A cradle for heavy packs has a floor and a back of 6 mm steel sheet. Each sheet runs on past its last cross beam, and these pieces hold up the free edge.

- The cross beam is a 12 mm plate on edge, 70 mm high, square to the sheet.
- The sheet runs on 178 mm past the beam on the floor and 193 mm on the back. One piece must suit both.
- Four stand along each edge, at 480 and 1,194 mm to either side of the middle; the sheet ends at 1,200 mm.
- A forklift may set half of a 2,000 kg pack on the floor's edge: 2.5 kN on each piece, 98 mm out from the beam. Allow double for a hard landing.
- They stay outdoors for life.
- 800 a year.

The load bends each piece most at the cross beam. There 5 kN at 98 mm make 490 N m, and a section 70 mm high and 12 mm thick takes this with 50 MPa, without counting the sheet. Full height at the root also lets the weld run up the whole beam.

Toward the free edge the moment falls away, so the outline slopes down to 10 mm. It does not run out to a point, because a thin tip would burn away under the weld.

Its length is 178 mm: flush with the edge of the floor, and 15 mm short on the back. One outline therefore serves all eight places, and the welder cannot mix up two kinds.

At 12 mm the outermost ones, centred at 1,194 mm, end flush with the sheet's side. They are laser-cut from S355, the same thickness as the beam, and painted with the cradle.

CAD program (CadQuery, mm):

```python
"""Gusset."""

import cadquery as cq

FLOOR_END = 880
FLOOR_BEAM_X = 690
EDGE_BEAM = (70, 12)

length = FLOOR_END - FLOOR_BEAM_X - EDGE_BEAM[1]

result = (
    cq.Workplane("XY")
    .polyline([(0, 0), (length, 0), (length, 10), (0, EDGE_BEAM[0])])
    .close()
    .extrude(EDGE_BEAM[1])
)
```
